- The catch that locks a sliding wafer comb at the lower of its two heights.
- Datum: the side edge of an upright plate, 15 mm wide, its front face, and the middle of the latch's tooth.
- The tooth is plastic, 3 mm high and 6 wide. Engaged, it lies 1 to 7 mm behind the front face, and its tip is 3 mm outside the edge.
- It swings out on a lever, outward and forward at about 45 degrees. The lever's body stays 10 mm outside the edge.
- The edge has M3 threads 28 and 38 above the tooth, in the middle of its width.
- The comb's own stop sets its height; the catch is then matched to it at assembly. Vertical play is to be about 0.1 mm.
- Another catch begins 84.5 mm above the tooth.
- Load: 35 N upward, from 10 N of spring surplus and 25 N by hand.
- The tooth enters at every change of height. Clean room.
- Yearly need: 20.

Height must be matched to the comb's stop, so the catch is a separate block and not a notch in the upright. It is milled from stainless 303 flat, 15 x 8 x 50 mm; the bare steel has no coating for the tooth to wear off.

The notch is 3.1 mm high for the 3 mm tooth, which gives the 0.1 mm of play. It is 5 mm deep, so its floor stops the tooth 3 mm from the upright.

It is open at the front because the tooth swings forward as it leaves; a closed notch would catch it. The notch runs 10 mm in, so the cutter's round end lies beyond the tooth's square corner.

Two M3 screws pass through one long slot, and the block slides on them until the notch meets the tooth. The slot is 30 mm long, so the block can go up 11.5 mm and down 2.5 mm. With a slot 2 mm shorter at the top it could go down only 0.5 mm, which is too little if the tolerances of stop, comb and lever add up to a low tooth. A wider step in the slot sinks the screws' heads, so nothing stands out toward the lever. The block's 8 mm thickness leaves the lever's body 2 mm of room.

The part in CadQuery (millimetres):

```python
"""Lower notch block."""

import cadquery as cq

CLEARANCE_DRILL = {2.5: 2.9, 3: 3.4, 4: 4.5, 5: 5.5, 6: 6.6, 8: 9}
COUNTERBORE = {3: 6, 4: 7.5, 5: 9, 6: 11, 8: 15}
CAP = "ISO4762"
HEADS = {  # diameter, height, key
    CAP: {3: (5.5, 3, 2.5), 4: (7, 4, 3), 5: (8.5, 5, 4), 6: (10, 6, 5), 8: (13, 8, 6)},
}
HEAD_UNDER = 0.2  # of a sunk head, below the face
UPRIGHT_X = (751, 766)
NOTCH_BLOCK_T, NOTCH_DEPTH, NOTCH_L, NOTCH_PLAY = 8, 5, 10, 0.1
LOWER_BLOCK_Z, LOWER_SLOT_Z = (211, 261), (229, 259)
LEVER_Z = 224.5
LEVER_H = 21
LEVER_UNDER_Z = LEVER_Z - LEVER_H / 2
TOOTH_T = 3


def span(ends):
    return abs(ends[1] - ends[0])


notch_z = LEVER_UNDER_Z + TOOTH_T / 2
zs = LOWER_BLOCK_Z
slot_zs = LOWER_SLOT_Z

middle = sum(UPRIGHT_X) / 2
slot_middle = (middle, sum(slot_zs) / 2)
ledge = (COUNTERBORE[3] - CLEARANCE_DRILL[3]) / 2
sink = HEADS[CAP][3][1] + HEAD_UNDER

# The outer face, sketched in the machine's x (rearward) and z (up). The origin brings the datum to 0:
# x from the upright's front face, y from its edge (outward is -Y), z from the middle of the tooth
catch = (
    cq.Workplane("XZ", origin=(-UPRIGHT_X[0], -NOTCH_BLOCK_T, -notch_z))
    .pushPoints([(middle, sum(zs) / 2)])
    .rect(span(UPRIGHT_X), span(zs))
    .extrude(-NOTCH_BLOCK_T)
    .pushPoints([slot_middle])
    .slot2D(span(slot_zs), COUNTERBORE[3], 90)
    .cutBlind(-sink)
    .pushPoints([slot_middle])
    .slot2D(span(slot_zs) - 2 * ledge, CLEARANCE_DRILL[3], 90)
    .cutBlind(-NOTCH_BLOCK_T)
    .pushPoints([(UPRIGHT_X[0], notch_z)])
    .slot2D(2 * NOTCH_L, TOOTH_T + NOTCH_PLAY)
    .cutBlind(-NOTCH_DEPTH)
)

result = catch
```
